For travel, a floor grinder's front rests on a loose wheel that plugs into two steel pipes of 26.9 mm diameter. Each pipe runs fore and aft, its axis 25 mm inboard of the inner face of a frame arm, and is already held near its mouth by a cross bar. We need the second support, about 50 mm further back, between arm and pipe. Allow 3 kN up or down on it. The arm's face is some 58 mm high there, the pipe's axis lies near the middle of it, and the place gets wet. Yearly need: 600.

The load acts up and down, so I stand a flat plate across the pipe, where it is loaded edgewise. It is cut from 8 mm S235, which welds readily to arm and pipe, and a laser gives the outline and hole in one go. Bare S235 rusts in the wet, so the lug is painted together with arm and pipe once it is welded in.

The foot is 44 mm high, which leaves room for the weld on a 58 mm arm. With 3 kN at 25 mm the moment is 75 N m, and the 8 by 44 mm section sees about 29 MPa.

The hole is 27.8 mm, because ordinary pipe of this size may measure up to 27.4 mm, and for that a hole of 27.2 mm would be 0.2 mm too small. The thickest pipe slides through with 0.4 mm to spare and can be lined up with a gauge before it is welded. A pipe of just 26.9 mm has 0.9 mm to spare, and the weld round it bridges that gap. The same pipe has to pass the cross bar, so I ask that bar's designer for a 27.8 mm hole too. The free end is rounded at 20 mm, nearly concentric with the hole, and leaves at least 8 mm of metal round the pipe.

The model, in FreeCAD:

```python
"""Socket lug, drawn lying flat. The origin is on the pipe's axis, z runs along the pipe, y is upright in place, and the arm's face is at the +x end."""

import FreeCAD as App
import Part
from FreeCAD import Vector

PLATE_X, PLATE_T = 254, 8
CASTOR_AT = (229, 250)
CASTOR_PIPE = (26.9, 2.6)
LUG_HALF = 22

foot = PLATE_X - CASTOR_AT[0]
lug = Part.makeBox(foot + LUG_HALF, 2 * LUG_HALF, PLATE_T, Vector(-LUG_HALF, -LUG_HALF, 0))
corners = [
    e for e in lug.Edges
    if abs(e.CenterOfMass.x + LUG_HALF) < 0.01 and abs(abs(e.CenterOfMass.y) - LUG_HALF) < 0.01
]
lug = lug.makeFillet(LUG_HALF - 2, corners)
socket_d = CASTOR_PIPE[0] + 0.9  # ordinary pipe may measure 0.5 mm over its nominal size
lug = lug.cut(Part.makeCylinder(socket_d / 2, PLATE_T))

result = lug
Part.show(result)
```
